At the mouth of a fire nozzle a fixed centre body spreads the water into a thin cone, and it sets the flow: 25 L/s at 0.8 MPa, with a discharge coefficient of 0.82 to be assumed. Behind the mouth's plane, the barrel opens from a 52 mm throat, rounded to R6, to 72 mm at the mouth in a cone of 120°; a central stem of 14 mm has its shoulder 11.7 mm behind the mouth and goes on as M10 to 12 mm ahead of it, where a self-locking nut, 16 mm across flats and 11.4 mm high, is to sit wholly on the thread. The water pushes forward on this body with 1,700 N; 300 are made a year.

Water at 0.8 MPa leaves at 40 m/s, so 25 L/s at a coefficient of 0.82 needs a ring of about 765 mm². A cone parallel to the barrel's, 4.4 mm from it, gives that area just where the rounded throat ends.

The cone starts at 14 mm, flush with the stem, so the flow meets no step, and grows to 66 mm, close to where the barrel's cone ends. A short cylindrical rim backs the edge.

It is turned from 6061-T6, cone and 10.1 mm bore in one chucking so that the ring gap stays even, then anodised. From the front a recess of 28 mm by 7 mm sinks most of the nut, with room for a socket, and leaves the nut's top 1.6 mm short of the stem's end.

The water presses the piece against the nut. Shear is highest round the nut's edge, where the metal is 10 mm thick: 1,700 / (π × 16 × 10) = 3.4 MPa.

CAD program (CadQuery, mm):

```python
"""Baffle. z points forward, the way the water leaves; the mouth's plane lies at z = 201."""

import math
import cadquery as cq

BARREL_END = 201  # the mouth's plane
FOG_ANGLE, THROAT_D, MOUTH_D, BAFFLE_D, BAFFLE_GAP, BAFFLE_TOP, BAFFLE_SEAT = 120, 52, 72, 66, 4.4, 207, 200
FOG_SLOPE = 1 / math.tan(math.radians(FOG_ANGLE / 2))
THROAT_Z = BARREL_END - (MOUTH_D - THROAT_D) / 2 * FOG_SLOPE
STEM_D = 14
STEM_THREAD = 10
BAFFLE_FOOT = THROAT_Z + BAFFLE_GAP / math.sin(math.radians(FOG_ANGLE / 2)) - (THROAT_D - STEM_D) / 2 * FOG_SLOPE

# Corners rise in z: (diameter, z)
BAFFLE_OUTSIDE = [(STEM_D, BAFFLE_FOOT), (BAFFLE_D, BAFFLE_FOOT + (BAFFLE_D - STEM_D) / 2 * FOG_SLOPE), (BAFFLE_D, BAFFLE_TOP)]
BAFFLE_INSIDE = [(STEM_THREAD + 0.1, BAFFLE_FOOT), (STEM_THREAD + 0.1, BAFFLE_SEAT), (28, BAFFLE_SEAT), (28, BAFFLE_TOP)]

baffle = (
    cq.Workplane("XZ")
    .polyline([(d / 2, z) for d, z in BAFFLE_OUTSIDE + BAFFLE_INSIDE[::-1]])
    .close()
    .revolve(360, (0, 0), (0, 1))
    .faces(">Z").edges().chamfer(0.5)
    .faces("<Z").edges(cq.selectors.RadiusNthSelector(0)).chamfer(0.5)
)

result = baffle
```
